In a toy's gearbox, this gear links a fast pinion to a slow output wheel, cutting the speed by four at each mesh. Heights are from the top of the boss it stands on.
- It turns freely on a fixed 2 mm steel pin, greased, at about 820 rpm.
- Driver: 10 teeth, module 0.6, 20 degrees, profile shift +0.3. Axis 15 mm away, teeth from 3.8 to 9 mm.
- Above those teeth the driver carries a disc of 11.45 mm radius.
- Driven wheel: 40 teeth, module 0.6, shift -0.3. Axis 15 mm away, teeth from 0.2 to 2.8 mm, hub up to 3 mm.
- The lid's boss comes down to 12.8 mm.
- Torque on the driven wheel: 23 mN m lasting, 80 mN m at a stall.
- 100,000 a year.

Two ratios of four on 15 mm centres at module 0.6 settle the teeth: a 40-tooth wheel above a 10-tooth pinion. I mould both in one piece of acetal, which runs on a steel pin with little grease.

The pinion is 3.8 mm high, so the wheel above passes 1 mm over the driven wheel's teeth. Its profile is shifted by +0.3 to thicken its roots, and the wheel's by -0.3, which keeps both centres at 15 mm. At a stall the pinion's teeth carry 80/12 = 6.7 N. With a form factor of 0.2 that is 6.7/(2.6 x 0.6 x 0.2) = 21 MPa, well within acetal.

The wheel is dished to a 1.3 mm web. A 5 mm hub runs up to 12 mm, because a short bore would let the gear lean on its 2.2 mm running fit. The hub clears the driver's disc by 1 mm, and the 0.8 mm under the lid's boss leaves room for the gate's stub.

The model, in CadQuery:

```python
"""Idler gear. From the underside of its pinion; the long hub keeps it upright on its pin."""

import math
import cadquery as cq

DRAFT = 1
RUNNING_BORE = 2.2
SPUR_MODULE = 0.6
PRESSURE_ANGLE = 20
SHIFT = 0.3
BACKLASH = 0.2              # share of the module
PINION_TEETH = 10
WHEEL_TEETH = 40
GEAR_Z = (24, 27.8, 33)     # undersides of this gear, of the driver's teeth and of the driver's disc, above the ground under the toy
GEAR_FACE = 2.6
GEAR_WEB = 1.3
IDLER_HUB = 12
IDLER_WHEEL = (GEAR_Z[1] - GEAR_Z[0], GEAR_Z[1] - GEAR_Z[0] + GEAR_FACE)


def tan(degrees):
    return math.tan(math.radians(degrees))


def polar(radius, degrees):
    return radius * math.cos(math.radians(degrees)), radius * math.sin(math.radians(degrees))


def peg(diameter, start, end, taper=DRAFT):
    """A round boss or hole on the axis: diameter at start, narrowing by taper toward end."""
    length = end - start
    cone = cq.Solid.makeCone(diameter / 2, diameter / 2 - length * tan(taper), length, cq.Vector(0, 0, start))
    return cq.Workplane(obj=cone)


def involute(angle):
    return math.tan(angle) - angle


def half_tooth(module, teeth, shift, radius):
    """Half the angle that a tooth spans at a radius, in degrees."""
    pitch, pressure = module * teeth / 2, math.radians(PRESSURE_ANGLE)
    thick = module * (math.pi / 2 + 2 * shift * math.tan(pressure) - BACKLASH / 2)
    return math.degrees(thick / (2 * pitch) + involute(pressure) - involute(math.acos(min(1, pitch * math.cos(pressure) / radius))))


def flank_of(module, teeth, shift):
    """One flank: (radius, half angle) at the root, and at three places on the involute."""
    pitch = module * teeth / 2
    root, tip = pitch + module * (shift - 1.25), pitch + module * (shift + 1) - 0.05 * (shift > 0)
    start = max(pitch * math.cos(math.radians(PRESSURE_ANGLE)), root + 0.1)
    return [(r, half_tooth(module, teeth, shift, r)) for r in (root, start, (start + tip) / 2, tip)]


def spur(module, teeth, shift, start, end):
    flank = flank_of(module, teeth, shift)

    def at(i, way, k):
        return polar(flank[i][0], 360 * k / teeth + way * flank[i][1])

    outline = cq.Workplane("XY", origin=(0, 0, start)).moveTo(*at(0, 1, -1))
    for k in range(teeth):
        outline = (
            outline.lineTo(*at(0, -1, k))
            .lineTo(*at(1, -1, k))
            .threePointArc(at(2, -1, k), at(3, -1, k))
            .lineTo(*at(3, 1, k))
            .threePointArc(at(2, 1, k), at(1, 1, k))
            .lineTo(*at(0, 1, k))
        )
    return outline.close().extrude(end - start)


def spur_wheel(start):
    """A wheel of the spur stages, dished from above down to its web."""
    dish = peg(SPUR_MODULE * (WHEEL_TEETH - 8), start + GEAR_WEB, start + GEAR_FACE + 0.2, -5)
    return spur(SPUR_MODULE, WHEEL_TEETH, -SHIFT, start, start + GEAR_FACE).cut(dish)


gear = (
    spur(SPUR_MODULE, PINION_TEETH, SHIFT, 0, IDLER_WHEEL[0])
    .union(spur_wheel(IDLER_WHEEL[0]))
    .union(peg(5, IDLER_WHEEL[0] + GEAR_WEB, IDLER_HUB))
)

# A bore with a lead-in at the end by which its shaft enters.
bore = cq.Workplane("XY", origin=(0, 0, -1)).circle(RUNNING_BORE / 2).extrude(IDLER_HUB + 2)
gear = gear.cut(bore).cut(peg(RUNNING_BORE + 0.5, -0.01, 0.3, 45))

result = gear
```
